Reagent bottles of 120 mL hang by their necks from a steel shelf, and each needs a fixed threaded socket so that one hand can screw it in from below. The sheet is 1.5 mm thick with 38.4 mm holes at 52.5 mm pitch. On top of it lies a plastic bar with a pocket over each hole, 52.2 mm across and 3.1 mm deep, flattened 22.1 mm from the axis. Above the pocket a loose rubber washer, 26 mm outside and 18 mm inside, must not fall out when the bottle is away. The neck is a 24-410 with 3.175 mm pitch. Up to 0.9 bar of nitrogen pushes the bottle down with about 41 N, and solvent vapour is present. Yearly need: 1,620.

The socket hangs from a flange trapped between sheet and bar. The flange is 52 mm across and 3 mm thick, which leaves 0.1 mm of play in the pocket's depth and 0.5 mm to the next socket. It rests on a ring of sheet 6.8 mm wide, or 2.8 mm at its flat, ample for 41 N and a full bottle.

A flat at 22 mm from the axis meets the pocket's flat, so the socket cannot turn when the bottle is tightened and needs no screw.

The barrel is 38 mm in diameter and reaches 10.5 mm below the flange. Together they give 13.5 mm of thread, or four turns. The thread is 24.3 mm across its roots, in a bore of 21.8 mm. That is smaller than the 26 mm washer and keeps it in place, while the neck can still rise and squeeze it. The program draws the thread as a plain 24.3 mm hole, but it must not be bored so: the neck is 23.9 mm over its crests and would slip straight through.

I turn it from acetal bar. It stands solvent vapour, though not strong acid, runs smoothly on a plastic neck, and threads cleanly in the same set-up.

The part in FreeCAD (millimetres):

```python
"""Bottle collar."""

import FreeCAD as App
import Part
from FreeCAD import Vector

NECK_D = 24.3  # across the thread's roots; the thread is drawn plain, and its bore is 21.8
COLLAR_D, COLLAR_L, COLLAR_FLANGE, COLLAR_RIM = 38, 10.5, 52, 3
COLLAR_FLAT = 22

r = COLLAR_D / 2
lead_in = Part.makeCone(r - 1, r, 1, Vector(0, 0, -COLLAR_L))
sleeve = Part.makeCylinder(r, COLLAR_L - 1, Vector(0, 0, 1 - COLLAR_L))
flange = Part.makeCylinder(COLLAR_FLANGE / 2, COLLAR_RIM)
flat = Part.makeBox(COLLAR_FLANGE, COLLAR_FLANGE, COLLAR_RIM + 2, Vector(-COLLAR_FLANGE / 2, COLLAR_FLAT, -1))
bore = Part.makeCylinder(NECK_D / 2, COLLAR_L + COLLAR_RIM + 2, Vector(0, 0, -COLLAR_L - 1))

collar = sleeve.multiFuse([lead_in, flange.cut(flat)]).cut(bore).removeSplitter()

result = collar
Part.show(result)
```
